A drone's hub has two flat plates, 44 mm apart, and needs closing at the sides against rain and spray mist. Take the middle of the wall as datum.

- Both plates have slots 24.5 mm long with round ends and 2.3 mm wide, centred 45 mm to each side. The lower ones go through; the upper ones are 1.6 mm deep.
- Metal arm sockets stand at both ends and leave 155.3 mm between them at the wall's inner face.
- Its edges must keep water out. It carries no arm load; spacers hold the plates apart.
- It must drop in from above before the upper plate goes on.
- 800 a year, cheap, with no tooling.

With no load to carry, the wall can be thin. I rout it from 2 mm phenolic laminate, which leaves 0.3 mm in the slots for sealant.

It is 155 mm long, so the end gaps are small enough for the sealant to bridge. The body is 43.8 mm high, 0.1 mm short at each plate, so the spacers and not the wall set the distance between the plates.

Two tabs at each edge, 20 mm long and 1.5 mm high, locate it. They enter the plates by 1.4 mm and stop 0.2 mm short of the upper slots' floor. A router can't cut a sharp inner corner, so the tabs' roots have 1.2 mm radii. These widen a tab to 22.4 mm at its root, which still clears the slot's round ends. The wall is symmetrical and can't be fitted wrongly.

CAD program (FreeCAD, mm):

```python
"""Side wall, drawn lying flat: y points up in the hub, and the origin is the middle of the inner face."""

import FreeCAD as App
import Part
from FreeCAD import Vector

HUB_GAP = 44
HUB_IN = HUB_GAP / 2
WALL_T = 2
WALL_L = 155
WALL_PLAY = 0.1
TAB_AT = 45
TAB_L = 20
TAB_H = 1.5
TAB_FILLET = 1.2
ANTENNA_AT = -12
SMA_HOLE = 6.5
antenna = False

high = HUB_IN - WALL_PLAY
wall = Part.makeBox(WALL_L, 2 * high, WALL_T, Vector(-WALL_L / 2, -high, 0))
tabs = [
    Part.makeBox(TAB_L, 2 * (high + TAB_H), WALL_T, Vector(x - TAB_L / 2, -high - TAB_H, 0))
    for x in (-TAB_AT, TAB_AT)
]
wall = wall.multiFuse(tabs).removeSplitter()

# upright edges in the corners between the tabs and the wall
corners = [
    e for e in wall.Edges
    if abs(e.CenterOfMass.z - WALL_T / 2) < 0.01
    and abs(abs(e.CenterOfMass.y) - high) < 0.01
    and abs(e.CenterOfMass.x) < WALL_L / 2 - 1
]
wall = wall.makeFillet(TAB_FILLET, corners)

if antenna:
    wall = wall.cut(Part.makeCylinder(SMA_HOLE / 2, WALL_T, Vector(ANTENNA_AT, 0, 0)))

result = wall
Part.show(result)
```
